Shielding gas has to be led round the wire of a 350 A robot welding torch by a nozzle that can be unscrewed by hand. It fits an insulating holder with an M24x1 male thread, 3 to 14 mm ahead of the holder's shoulder; from that datum, the live core is 13.6 mm across up to 36 mm, then the contact tip is 8 mm and tapers to its end at 59.5 mm, while about 15 l/min of gas leaves the core at 20 mm. The nozzle faces arc heat and spatter, must reach into corners and must not touch the core. First fitting takes 1,500 a year.

Heat decides the material. Copper carries it back from the mouth, and a nickel finish helps spatter to come off. The shape is round throughout, so it is turned.

The nozzle is 60.5 mm long, which puts its mouth 1 mm past the contact tip and shields the tip from spatter. It is 29 mm outside at the thread, where a hand grips it, and narrows to 20 mm at the mouth to reach into corners.

Inside, 22.9 mm leaves 4.7 mm round the live core, and 3.8 mm at the core's end, where the bore has begun to narrow. It tapers to 16 mm, which keeps at least 4 mm round the tip, and runs straight for the last 5.5 mm to steady the flow. There the gas has at least 159 mm², so 15 l/min flows at no more than 250,000 / 159 = 1.6 m/s, slow enough to stay smooth.

The wall is 2 mm at the mouth and 3 mm where the taper begins.

The model, in CadQuery:

```python
"""Gas nozzle. Z runs toward the mouth from the bend in the torch's neck; the holder's shoulder is at z = 58."""

import math
import cadquery as cq

TOOL_OFFSET = 50
NECK_ANGLE = 22
FREE_WIRE = 15
NOZZLE_END = round(TOOL_OFFSET / math.sin(math.radians(NECK_ANGLE)) - FREE_WIRE, 1)  # the mouth, from the bend in the torch's neck
SEAM = 1.5  # width of the turned lines
LEAD = 0.3  # lead-in chamfer on the square outside corners

# (diameter, z)
GAS_NOZZLE = [
    # outside
    (29 - 2 * LEAD, 58),
    (29, 58 + LEAD),
    (29, 82),
    (28, 82),
    (28, 82 + SEAM),
    (29, 82 + SEAM),
    (29, 88),
    (20, NOZZLE_END),
    # inside
    (16 + 2 * LEAD, NOZZLE_END),
    (16, NOZZLE_END - LEAD),
    (16, 113),
    (22.92, 88),
    (22.92, 75),
    (24, 75),
    (24, 58 + LEAD),
    (24 + 2 * LEAD, 58),
]

result = (
    cq.Workplane("XZ")
    .polyline([(d / 2, z) for d, z in GAS_NOZZLE])
    .close()
    .revolve(360, (0, 0, 0), (0, 1, 0))
)
```
